Two thin ASA shells, each 0.8 mm thick, meet edge to edge along the leading edge of a small aircraft's body, and this part joins them from inside and holds them in register on the left half. From the aircraft's datum (x aft, y to the side) the inside of that edge runs through x = -274 at the centreline, -257 at 48 mm out, -205 at 77, -139 at 116, -83 at 182 and -43 at 254; a rib at 160 to 162 mm out starts 7.3 mm behind the edge, and another wall stands at 255 mm. The air presses on the edge with about 450 Pa at 27 m/s, and 150 are wanted each year.

Edges of 0.8 mm give no area for glue, so the strip fills the nose of the section and gives each shell a lap. The lap reaches 7 mm along each skin, with 0.19 mm left for adhesive; only over the last few millimetres outboard is it shorter, where the back is cut off at x = -40. Behind it the strip runs on square for 0.8 mm, which gives it a definite back edge and still clears the rib.

It stops at 254 mm, short of the outer wall, and 0.2 mm from the centreline, so that the two halves meet without touching.

The shape sweeps and changes section all the way, which rules out a stock profile. I print it in ASA, the same plastic as the shells, with a light fill, because it carries little besides the seam. It needs supports under the curved flank.

The model, in build123d:

```python
"""Left centre strip."""

import functools
import math
from bisect import bisect
from build123d import *

HALF_SPAN = 600
SEAM_Y = 260  # where the outer wings come off
DIHEDRAL, CHORD_RISE = 1.8, 1  # degrees: the chord plane rises outward and aft
CHORD_Z = 116.6  # the chord plane at x = y = 0
BOND, WING_BOND = 0.15, 0.19  # glue lines on the skin
PLAN = [(0, -274, 234), (14, -274, 232), (27, -273, 221), (39, -270, 203), (48, -257, 189), (61, -235, 168), (77, -205, 147), (90, -182, 140),
        (102, -161, 137), (116, -139, 137), (138, -113, 140), (160, -96, 143), (182, -83, 147), (220, -62, 153), (260, -40, 160)]
FOIL = [(0, 12, 8), (70, 14, 8), (120, 16, 7.5), (180, 14.5, 6.5), (260, 12.4, 4.9)]
BACK = [(-275, 5, 36, 62), (-250, 16, 39, 72), (-215, 29, 46, 92), (-176, 38, 52, 110), (-130, 43, 55, 124), (-75, 44, 55, 130), (0, 41, 50, 128),
        (80, 36, 38, 116), (150, 30, 22, 92), (200, 25, 10, 68), (235, 22, 6, 54)]
BELLY = [(-275, 4, 36, 62), (-250, 15, 38, 72), (-215, 31, 45, 92), (-176, 44, 53, 112), (-130, 54, 61, 126), (-75, 57, 62, 128), (0, 56, 60, 126),
         (80, 47, 45, 114), (150, 33, 24, 92), (200, 22, 10, 68), (235, 18, 6, 54)]
NOSE_DROOP, DROOP_FROM = 2.4, -90
END_ROUND = 14  # nose and tail
WING = [(260, -40, 160, 12.4, 4.9), (370, 18.5, 178.5, 9.8, 3.9), (480, 77, 197, 7.1, 2.8), (565, 122, 211.5, 5, 2), (580, 131, 214, 4.6, 1.8),
        (590, 140, 215.5, 3.8, 1.5), (596, 151, 216.5, 2.3, 1), (HALF_SPAN, 166, 217.5, 0.3, 0.2)]
REFLEX_FROM = 0.3  # share of the chord; the reflex gives a nose-up moment of 0.02, so that the wing trims with its elevons near neutral
CHORD_POINTS = 28


def curve(rows, t):
    """The row at t, on smooth curves through the rows that never overshoot them."""
    t = min(max(t, rows[0][0]), rows[-1][0])
    k = min(bisect([r[0] for r in rows], t), len(rows) - 1) - 1
    h = rows[k + 1][0] - rows[k][0]
    s, out = (t - rows[k][0]) / h, []
    for i in range(1, len(rows[0])):
        a, b, c = ((rows[j + 1][i] - rows[j][i]) / (rows[j + 1][0] - rows[j][0]) for j in (max(k - 1, 0), k, min(k + 1, len(rows) - 2)))
        p, q = (2 * u * v / (u + v) if u * v > 0 else 0 for u, v in ((a, b), (b, c)))
        out.append((1 + 2 * s) * (1 - s) ** 2 * rows[k][i] + s * (1 - s) ** 2 * h * p + s * s * (3 - 2 * s) * rows[k + 1][i] + s * s * (s - 1) * h * q)
    return out


def aerofoil(u, height, depth, side):
    """How far a skin lies from the chord at share u of it: round nose, crest at 29%. Aft of that both skins sink, and the camber line turns up into the trailing edge."""
    reflex = height * (max(u - REFLEX_FROM, 0) / (1 - REFLEX_FROM)) ** 2
    return math.sqrt(u) * (1 - u) ** 1.25 / 0.351 * (height - reflex if side > 0 else depth + reflex)


def parting(x, y):
    """Height of the line along which the two centre shells meet."""
    droop = NOSE_DROOP * (min(x - DROOP_FROM, 0) / (PLAN[0][1] - DROOP_FROM)) ** 2
    spread = abs(y) if abs(y) > 60 else 30 + y * y / 120
    return CHORD_Z + spread * math.tan(math.radians(DIHEDRAL)) + x * math.tan(math.radians(CHORD_RISE)) - droop


def centre_point(u, y, side):
    """The inside of the upper (side 1) or lower (-1) centre shell, at share u of the chord."""
    lead, trail = curve(PLAN, abs(y))
    x = lead + u * (trail - lead)
    crown, deck, foot = curve(BACK if side > 0 else BELLY, x)
    t = min(max((abs(y) - deck) / (foot - deck), 0), 1)
    share = (1 - t) ** 3 * (1 + 3 * t)
    ends = math.prod(math.sqrt(max(e * (2 - e), 0)) for e in (min((x - lead) / END_ROUND, 1), min((trail - x) / END_ROUND, 1)))
    hull = crown * ends * (1 - (0.4 if side > 0 else 0.1) * (y / foot) ** 2)
    wing = aerofoil(u, *curve(FOIL, abs(y)), side)
    return Vector(x, y, parting(x, y) + side * (BOND / 2 + wing + (hull - wing) * share))


def wing_point(u, y, side):
    """The same for the outer wing, in its chord plane."""
    lead, trail, *heights = curve(WING, abs(y))
    return Vector(lead + u * (trail - lead), y, side * (BOND / 2 + aerofoil(u, *heights, side)))


def skin_point(shape, u, y, side, out=0.0):
    """The point that lies so far outside the inside of the skin, in the same section."""
    p = shape(u, y, side)
    if not out:
        return p
    at = min(max(y, SEAM_Y + 0.5), HALF_SPAN - 0.5) if shape is wing_point else math.copysign(min(abs(y), SEAM_Y - 0.5), y)
    along = (shape(min(u + 1e-6, 1), at, side) - shape(max(u - 1e-6, 0), at, side)).normalized()
    normal = along.cross(shape(u, at + 0.4, side) - shape(u, at - 0.4, side)).normalized() * side
    return p + Vector(normal.X, 0, normal.Z) * (out / (normal.X ** 2 + normal.Z ** 2))


def chord_line(shape, y, side, out=0.0):
    shares = [s * s * (2.7 - 1.7 * s) for s in (k / CHORD_POINTS for k in range(CHORD_POINTS))] + [1]
    return Edge.make_spline([skin_point(shape, u, y, side, out) for u in shares], parameters=list(range(CHORD_POINTS + 1)))


def stations(shape):
    """Sections at even steps along the leading edge."""
    rows, step = (PLAN, 12) if shape is centre_point else (WING, 9)
    fine = [rows[0][0] + k / 4 for k in range(4 * (rows[-1][0] - rows[0][0]) + 1)]
    run = [0]
    for a, b in zip(fine, fine[1:]):
        run.append(run[-1] + math.hypot(b - a, 0.7 * (curve(rows, b)[0] - curve(rows, a)[0])))
    count = round(run[-1] / step)
    ys = [fine[min(bisect(run, run[-1] * k / count), len(fine)) - 1] for k in range(count)] + [fine[-1]]
    return [-y for y in ys[:0:-1]] + ys if shape is centre_point else ys


LEAD_LAP = 7
CENTRE_STRIP = (0.2, 254)


def lead_nose(shape, span, heel):
    """Behind the laps it runs on square, by the heel."""
    sections = []
    for y in (span[0], *(y for y in stations(shape) if span[0] + 3 < y < span[1] - 3), span[1]):
        a, b = (line.trim(0.8 / line.length, LEAD_LAP / line.length) for line in (chord_line(shape, y, side, -WING_BOND) for side in (1, -1)))
        a, b = (Edge.make_spline([edge @ t for t in spread(0, 1, 5)], parameters=list(range(5))) for edge in (a, b))
        back = Wire.make_polygon([a @ 1, a @ 1 + (heel, 0, 0), b @ 1 + (heel, 0, 0), b @ 1], close=False)
        sections.append(Wire([a, *back.edges(), b, Edge.make_line(b @ 0, a @ 0)]))
    return Solid.make_loft(sections)


@functools.cache
def make_right_centre_strip():
    with BuildPart() as strip:
        add(lead_nose(centre_point, (-CENTRE_STRIP[1], CENTRE_STRIP[1]), 0.8))
        split(bisect_by=Plane.XZ.offset(-CENTRE_STRIP[0]), keep=Keep.BOTTOM)
        split(bisect_by=Plane.YZ.offset(PLAN[-1][1]), keep=Keep.BOTTOM)
    return strip.part


def spread(a, b, count):
    return [a + (b - a) * k / (count - 1) for k in range(count)]


part = make_right_centre_strip()

with BuildPart() as left:
    add(part.mirror(Plane.XZ))

result = left.part
```
